A cart's deck overhangs its main beams, and this bracket carries it. Datum: the main chord's outer lower edge, x outward, z up.

- Chord: outer face x = 0, z = 0 to 120. Under it, a web's face at x = -25 runs down to z = -300.
- Deck underside: z = 120.
- Edge channel, open toward the chord: flange tips at x = 477, inside of web at x = 529, insides of flanges at z = 8 and 112, with round roots.
- Two lengthwise ribs, 15 thick and filling z = 0 to 120, cross at x = 160 and 320. They are slotted from below to half their depth.
- A cable grommet for a 28 mm hole sits at x = 240, z = -50.
- Some brackets carry a hanger bar, welded to one side.

Worst load: a 24.5 kN foot at x = 500. Everything is welded. We need 480 a year.

The load hangs half a metre out, so the bracket should be deep at the root and shallow at the tip. I cut it from 20 mm S235 plate as a tapered web: 400 mm deep beside the chord, and sloping up to 20 mm below the chord's lower edge at the channel. It reaches under the chord to the lower web, so the root is held over its full depth.

Half-depth slots from the top, 15.6 wide, let the ribs cross and lock. The outer slot is the place to check: 169 mm of depth is left, and 24.5 kN x 180 mm gives 46 MPa.

A tongue enters the edge channel up to its web, with 1 mm of play at each flange. Its corners are cut off by 12 mm to clear the channel's round roots. The laser cuts the outline, slots and cable hole in one pass, so the slots also locate the ribs for welding.

The part in CadQuery (millimetres):

```python
"""Outrigger, drawn flat: the brief's z is y here, and the plate's thickness runs along z."""

import cadquery as cq

WIDTH = 2000
HEIGHT = 530
DECK_T = 10
OVERHANG = 13
BAND_H, BAND_W, BAND_T = 120, 60, 8
DECK_Z = HEIGHT - DECK_T
GRID_Z = DECK_Z - BAND_H
BAND_X = WIDTH / 2 - OVERHANG
INNER_X = BAND_X - BAND_W
BEAM_X = 350
CHORD_W = 200
CHORD_OUT = BEAM_X + CHORD_W / 2
BAY = INNER_X - CHORD_OUT
BELLY_H = 300
BELLY_W = 150
PLATE_T = 20
RIB_T = 15
FIT_UP = 0.3
SNIPE = 12
RIB_XS = (610, 770)
LOOM_X = 690
LOOM_Z = 350
RIB_HOLE = 28


def rib_top():
    """The part of an outrigger between chord and band, with a tongue that reaches into the channel; its corners are sniped to clear the channel's roots."""
    tongue, gap = BAY + BAND_W - BAND_T, BAND_T + 1
    lower = [(BAY, gap), (tongue - SNIPE, gap), (tongue, gap + SNIPE)]
    return lower + [(x, BAND_H - z) for x, z in lower[::-1]] + [(BAY, BAND_H), (0, BAND_H), (0, 0)]


def rib_slots(xs, y):
    """Half-depth slots, by which the lengthwise ribs cross the outrigger."""
    return (
        cq.Workplane("XY")
        .pushPoints([(x, y) for x in xs])
        .rect(RIB_T + 2 * FIT_UP, BAND_H)
        .extrude(PLATE_T)
    )


web, foot = (BELLY_W - CHORD_W) / 2, PLATE_T - BELLY_H
result = (
    cq.Workplane("XY")
    .polyline(rib_top() + [(web, 0), (web, foot), (PLATE_T, foot), (BAY, -PLATE_T)])
    .close()
    .extrude(PLATE_T)
    .cut(rib_slots([x - CHORD_OUT for x in RIB_XS], BAND_H))
    .faces(">Z")
    .workplane(origin=(0, 0, 0))
    .pushPoints([(LOOM_X - CHORD_OUT, LOOM_Z - GRID_Z)])
    .hole(RIB_HOLE)
)
```
